This is the tray of a disposable 384-well luminescence plate, read from above; 1,000,000 a year. Datum: footprint centre at bench level, Z up.

- Footprint 127.76 x 85.48 mm, top at Z 14.35. Wells 24 x 16 at 4.5 mm, centred, 120 µL or more.
- Gripper ledge at Z 2.41, at least 1.27 mm wide; one raised section allowed midway per long side, below Z 7.
- The lid's skirt reaches down to Z 7.85, 124.76 x 82.48 mm inside, narrowing upward by 1 degree a side. Its -X +Y corner is cut 6.2 mm. Its feet land on the top at X ±60.68 and Y ±39.54.
- The tray also stands on such a lid, round a ridge 124.16 x 81.88 x 1.0 mm, or on an open tray without touching its wells.

Loads: 1000 g with 80 µL a well; 26 N squeeze midway along the sides. Water, media, ethanol; -20 to 50 °C; radiation-sterilised.

Weak light read from above calls for reflecting walls and floors, so the tray is one injection moulding in white medical polystyrene.

Square wells with shared walls use the pitch best: 3.63 mm at the mouth, 11.6 mm deep and 1 degree of draft give 135 µL, with walls of 0.87 to 1.27 mm.

Round the wells, the frame is cored from below to a 1.2 mm deck and a similar outer wall. Twenty ribs carry the well block to the foot at 1000 g. The middle one on each long side also backs a raised flange, 5.5 mm high, against the jaws.

The body is 123.96 x 81.68 mm at the ledge and drafted 1 degree, leaving the skirt 0.5 mm a side. Its -X +Y corner is cut 6 mm to key the lid.

A recess 1.21 mm deep in the foot clears the ridge by 0.3 mm a side. The wells' underside, at Z 1.45, stays 0.24 mm above an open tray's mouths. A central dimple sinks the gate scar.

The part in build123d (millimetres):

```python
"""Plate."""

from math import radians, sqrt, tan
from build123d import *

LENGTH, WIDTH, FOOT_R = 127.76, 85.48, 2.0  # footprint, ANSI/SLAS 1
HEIGHT = 14.35  # ANSI/SLAS 2
FLANGE_H, LEDGE = 2.41, 1.9  # short flange, ANSI/SLAS 3
RAISED_L, RAISED_H, RAISED_R = 24.0, 5.5, 0.6  # flange interruption, ANSI/SLAS 3
BODY_L, BODY_W, BODY_R = LENGTH - 2 * LEDGE, WIDTH - 2 * LEDGE, 1.5
CORNER_CUT = 6.0  # marks well A1 and keys the lid
WALL = 1.2  # outer wall, deck and ledge
FOOT_W = 1.5  # the rim on which the plate stands and stacks
DRAFT, RIB_DRAFT = 1.0, 0.5  # outside, and in the recess and pockets underneath
EDGE_R = 0.3
LEAD_IN = 0.5  # round on the deck's edge: it guides a lid or the next tray's foot home
STEP = FLANGE_H - WALL  # depth of the stacking recess
COLUMNS, ROWS, PITCH = 24, 16, 4.5  # ANSI/SLAS 4: centred, A1 lies 12.13 and 8.99 from the edges
WELL_W, WELL_R = 3.63, 0.4  # width at the mouth
WELL_DEPTH, WELL_DRAFT = 11.6, 1.0  # holds 135 microlitres, between walls of 0.87 to 1.27
FLOOR = 1.3  # thickness
UNDERSIDE = HEIGHT - WELL_DEPTH - FLOOR
BLOCK_WALL = 0.8  # round the outer wells
BLOCK_L = (COLUMNS - 1) * PITCH + WELL_W + 2 * BLOCK_WALL
BLOCK_W = (ROWS - 1) * PITCH + WELL_W + 2 * BLOCK_WALL
DIMPLE_D, DIMPLE_ANGLE = 3.5, 118  # sinks the gate's scar, under the crossing of walls in the middle
DIMPLE_H = DIMPLE_D / 2 / tan(radians(DIMPLE_ANGLE / 2))
RIB_T, RIB_R = 0.7, 0.5  # at the tip, and the blend into block and wall
RAMP_OUT, RAMP_ANGLE = 2.5, 80.0  # their lower edges rise from the foot's step to the block's underside
SIDE_RIBS, SIDE_RIB_PITCH = 7, 3 * PITCH
END_RIBS, END_RIB_PITCH = 3, 4 * PITCH


def outline(grow, radius=0):
    """The body's plan with its cut corner, grown by so much on every side, and rounded if a radius is given."""
    with BuildSketch(mode=Mode.PRIVATE) as plan:
        Rectangle(BODY_L + 2 * grow, BODY_W + 2 * grow)
        a1 = plan.vertices().group_by(Axis.X)[0].sort_by(Axis.Y)[-1]
        chamfer(a1, CORNER_CUT + grow * (2 - sqrt(2)))
        if radius:
            fillet(plan.vertices(), radius)
    return plan.sketch


def level(builder, z):
    """The edges that lie flat at that height."""
    return builder.edges().filter_by(lambda edge: all(abs(v.Z - z) < 0.001 for v in edge.vertices()))


def make_well():
    """The room in one well, from its mouth at the deck down to its flat floor."""
    mouth = -Plane.XY.offset(HEIGHT)
    with BuildPart(mode=Mode.PRIVATE) as well:
        with BuildSketch(mouth):
            Rectangle(WELL_W, WELL_W)
        extrude(amount=WELL_DEPTH)
        draft(well.faces().filter_by(Plane.XY, reverse=True), mouth, WELL_DRAFT)
        fillet(well.edges().filter_by(Plane.XY, reverse=True), WELL_R)
    return well.part


def make_pockets(plan, depth):
    """The rooms under the plate that the well block and the ribs leave of this plan."""
    with BuildPart(mode=Mode.PRIVATE) as pockets:
        with BuildSketch():
            add(plan)
            RectangleRounded(BLOCK_L, BLOCK_W, WELL_R + BLOCK_WALL, mode=Mode.SUBTRACT)
            with GridLocations(SIDE_RIB_PITCH, 0, SIDE_RIBS, 1):
                Rectangle(RIB_T, WIDTH, mode=Mode.SUBTRACT)
            with GridLocations(0, END_RIB_PITCH, 1, END_RIBS):
                Rectangle(LENGTH, RIB_T, mode=Mode.SUBTRACT)
        extrude(amount=depth, taper=RIB_DRAFT)
        fillet(pockets.edges() - level(pockets, 0) - level(pockets, depth), RIB_R)
        fillet(level(pockets, depth), EDGE_R)
    return pockets.part


with BuildPart() as plate:
    # Flange, which rises midway along both long sides
    with BuildSketch():
        RectangleRounded(LENGTH, WIDTH, FOOT_R)
    extrude(amount=FLANGE_H, taper=DRAFT)
    with BuildSketch():
        Rectangle(RAISED_L, WIDTH)
    extrude(amount=RAISED_H, taper=DRAFT)
    fillet(plate.edges(Select.LAST).filter_by(Axis.Y).filter_by_position(Axis.Z, FLANGE_H, RAISED_H), RAISED_R)
    fillet(level(plate, RAISED_H).filter_by(Axis.X), EDGE_R)

    # Body and deck
    with BuildSketch(Plane.XY.offset(FLANGE_H)):
        add(outline(0, BODY_R))
    extrude(amount=HEIGHT - FLANGE_H, taper=DRAFT)
    fillet(level(plate, HEIGHT), LEAD_IN)
    fillet(level(plate, RAISED_H).filter_by(Axis.X).sort_by(Axis.Y)[1:-1], EDGE_R)

    # Stacking recess in the foot; the well block with its gate dimple hangs higher, clear of what lies below
    with BuildSketch():
        RectangleRounded(LENGTH - 2 * FOOT_W, WIDTH - 2 * FOOT_W, FOOT_R - FOOT_W)
    extrude(amount=STEP, taper=RIB_DRAFT, mode=Mode.SUBTRACT)
    fillet(level(plate, STEP), EDGE_R)
    with BuildSketch(Plane.XY.offset(STEP)):
        Rectangle(BLOCK_L + 2 * RAMP_OUT, BLOCK_W + 2 * RAMP_OUT)
    extrude(amount=UNDERSIDE - STEP, taper=RAMP_ANGLE, mode=Mode.SUBTRACT)
    with Locations((0, 0, UNDERSIDE + DIMPLE_H / 2)):
        Cone(DIMPLE_D / 2, 0, DIMPLE_H, mode=Mode.SUBTRACT)

    # Hollow frame and raised flange. The ribs carry the block in a centrifuge, back the flange
    # against a gripper and stand on an open plate below
    add(make_pockets(outline(-WALL), HEIGHT - WALL), mode=Mode.SUBTRACT)
    with BuildSketch(mode=Mode.PRIVATE) as raised:
        Rectangle(RAISED_L - 2 * WALL, WIDTH - 2 * FOOT_W)
    add(make_pockets(raised.sketch, RAISED_H - WALL), mode=Mode.SUBTRACT)

    # Wells
    with GridLocations(PITCH, PITCH, COLUMNS, ROWS):
        add(make_well(), mode=Mode.SUBTRACT)

result = plate.part
```
